A benchtop laboratory machine has a service opening in its floor plate, through which a fitter tightens a drive belt. It needs a removable cover.

- The opening is 52 mm in X by 56 mm in Y with 8 mm corners, in 4 mm aluminium. Its centre is the datum.
- The floor has two M4 threads, at (-20, 35) and (20, -35).
- The cover goes on from below. The bench is 20 mm under the floor.
- Cable ties pass through the floor 31 mm from the centre on the -X side. Screw heads stand 55 mm away on the +Y side.
- It keeps fingers off the belt and carries no other load.
- Water and some solvent may drip on it.
- 150 a year.

This cover only has to close a hole and survive drips, so a flat laser-cut plate of 1.5 mm stainless steel 304 is enough. It needs no coating, and tumbling takes off the burrs.

The plate is 58 x 84 mm. Across X it overlaps the opening by only 3 mm a side, because the cable ties begin 31 mm from the centre and the plate ends at 29. Along Y it overlaps by 14 mm, which puts each screw midway between the opening's edge and the plate's edge, 7 mm from both.

Two 4.5 mm clearance holes sit at opposite corners, so two screws hold both ends down. Plate and pan heads together take under 5 mm of the 20 mm above the bench.

CAD program (FreeCAD, mm):

```python
"""Hatch."""

import FreeCAD as App
import Part
from FreeCAD import Vector

CLEAR = {2.5: 2.7, 3: 3.4, 4: 4.5, 5: 5.5, 6: 6.6}  # clearance holes
HATCH = (52, 56)
HATCH_T = 1.5
HATCH_SCREWS = [(-20, 35), (20, -35)]


def holes(points, d):
    """Round holes through the hatch, as solids to cut away."""
    return [Part.makeCylinder(d / 2, HATCH_T + 2, Vector(x, y, -1)) for x, y in points]


width = HATCH[0] + 6
length = HATCH[1] + 28

plate = Part.makeBox(width, length, HATCH_T, Vector(-width / 2, -length / 2, 0))
corners = [e for e in plate.Edges if e.BoundBox.ZLength > HATCH_T / 2]
plate = plate.makeFillet(5, corners)

result = plate.cut(holes(HATCH_SCREWS, CLEAR[4]))
Part.show(result)
```
